A removable guard keeps a drone's front left propeller off walls, and this hub joins its rods at the motor pod; 500 a year, used in the wet. With the rotor's axis and the arm's axis as datum, the pod is 41 mm wide and ends 29 mm outward with R11 corners, and the motor's fixed rim lies 25 mm below. Three carbon spokes, 8 mm thick, lie 15 mm below the arm and point straight out from the rotor's axis at -50°, 9° and 68° from the arm's direction (anticlockwise from above), starting 34 mm out. Two 6 mm stays run inward along the arm at the same height, 27 mm to each side, from 4 mm outward of the rotor's axis. A wall may push sideways on a spoke's end, 310 mm out, with 16 N.

Five rods meet here at odd angles. A mould would need a slide for nearly every socket, for 500 pieces a year, so the hub is printed in PA12.

It is a horseshoe, 16 mm high and 17 mm over the spokes' sockets, that slips over the pod's end with 0.2 mm of play and rests on the motor's rim. The open side lets the whole guard be drawn off outward. The stays sit in holes 20 mm deep along its legs.

Each spoke is glued 18 mm deep into a socket 14 mm across. A 16 N push at 310 mm gives 4.4 N m at the socket's floor. There the section is a ring of 14 and 8.2 mm, which sees 4.4 N m / 238 mm³ = 18.5 MPa, less than half of what printed PA12 bears. The holes are 0.2 mm over the rods, for the glue.

The same moment passes into the horseshoe's bow, which is therefore 7.3 mm thick. Beside the middle spoke's socket it is 16 mm high, and if each side takes half of the moment, a bow of 4.3 mm would see 2.2 N m / 49 mm³ = 45 MPa, nearly all of the 48 MPa that printed PA12 bears. The 3 mm more, which are added on the outside, bring it down to 2.2 N m / 142 mm³ = 15.5 MPa.

CAD program (build123d, mm):

```python
"""Left guard hub."""

import math
from build123d import *

SIDES = (-1, 1)  # right, left, looking outward along the arm
GLUE_GAP = 0.2  # on the diameter, round carbon tubes and rods
POD_PLAN, POD_Z = [(29, 20.5, 11), (-26, 20.5, 6)], (-25, 15)
GUARD_R = 310
GUARD_Z = -15
GUARD_SKEW = 9
GUARD_STEP = 59
SPOKE_D = 8
STAY_D = 6
SPOKE_ROOT = 34
STAY_Y = 27
STAY_X = (-82, 4)


def whole(half):
    """A plan from its half at +Y."""
    return [*half, *((x, -y, *r) for x, y, *r in reversed(half))]


def corners(points):
    """Each corner of a closed figure: its point, its radius, and the ways back and onward."""
    for before, (x, y, *r), after in zip(points[-1:] + points[:-1], points, points[1:] + points[:1]):
        here = Vector(x, y)
        yield here, r[0] if r else 0, (Vector(*before[:2]) - here).normalized(), (Vector(*after[:2]) - here).normalized()


def outline(points, plane=Plane.XY):
    """A sketch through corners (x, y) or (x, y, radius)."""
    with BuildSketch(plane) as sketch:
        with BuildLine():
            ends = []
            for p, r, a, b in corners(points):
                half = math.radians(a.get_angle(b)) / 2
                ends.append((p + a * r / math.tan(half), p + b * r / math.tan(half)))
                if r:
                    ThreePointArc(ends[-1][0], p + (a + b).normalized() * (r / math.sin(half) - r), ends[-1][1])
            for (_, start), (end, _) in zip(ends, ends[1:] + ends[:1]):
                Line(start, end)
        make_face()
    return sketch.sketch


def level(z):
    return Plane.XY.offset(z)


def peg(a, b, d, far_d=None):
    """A round from a to b, tapered if it has two diameters."""
    plane, length = Plane(a, z_dir=Vector(b) - Vector(a)), (Vector(b) - Vector(a)).length
    return Solid.make_cone(d / 2, far_d / 2, length, plane) if far_d else Solid.make_cylinder(d / 2, length, plane)


def pair(x, y):
    return [(x, side * y) for side in SIDES]


SPOKE_ANGLES = [GUARD_SKEW + k * GUARD_STEP for k in (-1, 0, 1)]
hand = 1

with BuildPart() as hub:
    extrude(outline(whole([(POD_PLAN[0][0] + 7.5, STAY_Y, 17), (-16, STAY_Y)]), level(POD_Z[0])), 16)  # leaves a bow 7.3 thick, which bears the spokes' moment
    add([peg((-16, y, GUARD_Z), (STAY_X[1] + 3, y, GUARD_Z), STAY_D + 5) for _, y in pair(0, STAY_Y)])
    add([Rot(0, 0, hand * a) * peg((20, 0, GUARD_Z), (SPOKE_ROOT + 18, 0, GUARD_Z), SPOKE_D + 6) for a in SPOKE_ANGLES])
    extrude(outline(whole([(POD_PLAN[0][0] + 0.2, POD_PLAN[0][1] + 0.2, POD_PLAN[0][2]), (-20, POD_PLAN[0][1] + 0.2)]), level(POD_Z[0])), 30, mode=Mode.SUBTRACT)
    add([peg((-16, y, GUARD_Z), (STAY_X[1], y, GUARD_Z), STAY_D + GLUE_GAP) for _, y in pair(0, STAY_Y)], mode=Mode.SUBTRACT)
    add([Rot(0, 0, hand * a) * peg((SPOKE_ROOT, 0, GUARD_Z), (GUARD_R, 0, GUARD_Z), SPOKE_D + GLUE_GAP) for a in SPOKE_ANGLES], mode=Mode.SUBTRACT)

result = hub.part
```
